Each side of a forklift's mast hangs on a fixed round journal and swings on it by a few degrees. A saddle on the mast holds the front half of a bronze bush; this cap closes the rear half.

- Bush: 185 mm outside, 25.4 mm wide between its flange and its end, with a grease groove round the middle. It must be gripped without play.
- Saddle: flat joint face through the bush's centre, 25.4 mm thick, with M12 threads 108 mm above and below the centre, running forward.
- Worst load: the tilt cylinder drives the mast forward against an obstacle and pulls on the cap with 58 kN.
- The bush needs grease from outside, through an M6 nipple.
- The cap must come off so that the mast can be lifted away.
- 400 a year.

I make the cap from 25.4 mm S355 plate, as thick as the saddle and the bush's seat. It is plasma-cut, then the joint face and the half-round seat are milled and the other holes drilled from them.

The seat is bored to 184.98 mm, 0.02 under the bush, so that the closed joint nips it. A band of 112 mm outer radius goes round the back. Ears 60 mm deep and 244 mm high carry two 13.5 mm holes for long M12 screws, which reach the saddle from behind.

Half the pull, 29 kN, runs down each side. The weakest section is at the 6 mm nipple hole: 29,000 / (19.5 x 19.4) = 77 MPa. Each screw sees 29,000 / 84.3 = 344 MPa, within class 8.8.

The nipple sits 40 degrees up from straight back and leads into the bush's groove. Two 6.6 mm holes, drilled before the milling, hold the cap on the mill.

CAD program (build123d, mm):

```python
"""Mast cap. The origin is the bush's centre, on one face of the plate; x points back and y up."""

import math
from build123d import *

T25 = 25.4
CLEAR = {3: 3.4, 4: 4.5, 5: 5.5, 6: 6.6, 8: 9, 10: 11, 12: 13.5, 14: 15.5, 16: 17.5, 20: 22}
SIDES = (1, -1)  # above, below
SEAT_FIT = 0.02
BUSH_D = 185
SADDLE_SCREW = 108
CAP_EAR = 60
CAP_R = 112
NIPPLE_ANGLE = 40
CAP_FIXTURE = [(50, s * 91) for s in SIDES]
BOTTOM = (Align.CENTER, Align.CENTER, Align.MIN)
CUT = Mode.SUBTRACT


def sin(angle):
    return math.sin(math.radians(angle))


def cos(angle):
    return math.cos(math.radians(angle))


def polar(r, angle, centre=(0, 0)):
    return centre[0] + r * cos(angle), centre[1] + r * sin(angle)


def aim(at, way, x_dir=None):
    return (Plane(at, x_dir, way) if x_dir else Plane(at, z_dir=way)).location


def outline(points, mode=Mode.ADD):
    return Polygon(*points, align=None, mode=mode)


def panel(x0, x1, y0, y1, mode=Mode.ADD):
    return outline([(x0, y0), (x1, y0), (x1, y1), (x0, y1)], mode)


def rounds(d, z0, z1, places=((0, 0),), mode=Mode.ADD):
    with Locations(*[(x, y, min(z0, z1)) for x, y in places]):
        Cylinder(d / 2, abs(z1 - z0), align=BOTTOM, mode=mode)


BUSH_SEAT = BUSH_D - SEAT_FIT
NIPPLE_SEAT = aim((*polar(CAP_R, NIPPLE_ANGLE), T25 / 2), (*polar(1, NIPPLE_ANGLE), 0))


def cap_outline():
    with BuildSketch() as plate:
        Circle(CAP_R)
        panel(-CAP_R, 0, -CAP_R, CAP_R, CUT)
        panel(0, CAP_EAR, -SADDLE_SCREW - 14, SADDLE_SCREW + 14)
    return plate.sketch


with BuildPart() as cap:
    extrude(cap_outline(), amount=T25)
    Hole(BUSH_SEAT / 2)
    rounds(CLEAR[6], 0, T25, CAP_FIXTURE, CUT)
    with Locations(*[aim((CAP_EAR, s * SADDLE_SCREW, T25 / 2), (1, 0, 0)) for s in SIDES]):
        Hole(CLEAR[12] / 2, CAP_EAR)
    with Locations(NIPPLE_SEAT):
        Hole(3, CAP_R - BUSH_D / 2 + 1)

result = cap.part
```
